- The wrist of a robot's arm turns a fork of two plates. On each side, this part joins the gearbox's output shaft to its plate, and it must go in from outside once the gearbox stands between the plates.
- Datum: end face of the shaft, z outward.
- Shaft: 30 mm across, 10 mm bore, six M4 threads on a 21 mm circle.
- Plate: from z = 0 to 6, 34 mm bore, eight M4 threads on a 47 mm circle.
- Peak torque is 80 N m at the wrist, shared by both sides: 40 N m each, in both directions.
- Shaft and plate must stay on one axis.
- Outdoors, in rain and grit. Two per robot, 120 a year.

A stepped disc does both jobs: it centres, and it carries the torque. A spigot 3 mm long fits the shaft's bore, and a boss of 34 mm fits the plate. Both are turned with 0.02 mm of radial play, so the hub slides in by hand from outside.

The inner screws decide the strength. 40 N m on a 21 mm circle is 3.8 kN, or 635 N for each of six. Friction at 0.15 then needs 4.2 kN of preload, which suits M4 screws of class 12.9. Under a 7 mm head on a 4.5 mm hole that is about 190 MPa, so I use 7075 and not a softer alloy. The outer eight screws carry only 213 N each.

The flange is 58 mm across and 8 mm thick, which leaves 3 mm of metal outside the outer holes. All holes are drilled in a jig.

The part in FreeCAD (millimetres):

```python
"""Wrist hub."""

import math
import FreeCAD as App
import Part
from FreeCAD import Vector

HUB_FLANGE = 8
HAND_PLATE = 6

end_screws = (4, 21)  # thread, circle
bore = 10
hub = (34, 47, 58, HAND_PLATE)  # boss, circle of the outer screws, flange, thickness of the fork's plate
CLEAR = {3: 3.4, 4: 4.5, 5: 5.5, 6: 6.6, 8: 9, 10: 11}  # ISO 273
Z = Vector(0, 0, 1)


def polar(r, angle):
    return r * math.cos(math.radians(angle)), r * math.sin(math.radians(angle))


def circle_of(pcd, count, start=0):
    return [polar(pcd / 2, start + 360 * k / count) for k in range(count)]


def above(z, points):
    return [Vector(x, y, z) for x, y in points]


def chamfered(corners):
    """A half section (r, z); a third number chamfers that corner."""
    points = []
    for before, (r, z, *c), after in zip(corners[-1:] + corners[:-1], corners, corners[1:] + corners[:1]):
        p = Vector(r, 0, z)
        if c:
            for q in (before, after):
                way = (Vector(q[0], 0, q[1]) - p).normalize()
                points.append(p + way * c[0])
        else:
            points.append(p)
    return points


def turned(*corners):
    points = chamfered(list(corners))
    face = Part.Face(Part.makePolygon(points + points[:1]))
    return face.revolve(Vector(0, 0, 0), Z, 360)


def drill(shape, places, d, depth):
    """Cuts a round hole down from each place."""
    return shape.cut([Part.makeCylinder(d / 2, depth, p, -Z) for p in places])


(boss, pcd, flange, plate), (thread, inner) = hub, end_screws
part = turned((0, -3), (bore / 2 - 0.02, -3, 0.5), (bore / 2 - 0.02, 0), (boss / 2 - 0.02, 0, 0.5), (boss / 2 - 0.02, plate), (flange / 2, plate, 0.3), (flange / 2, plate + HUB_FLANGE, 1), (0, plate + HUB_FLANGE))
part = drill(part, above(plate + HUB_FLANGE, circle_of(inner, 6, 30)), CLEAR[thread], plate + HUB_FLANGE)
part = drill(part, above(plate + HUB_FLANGE, circle_of(pcd, 8, 22.5)), CLEAR[4], HUB_FLANGE)

result = part
Part.show(result)
```
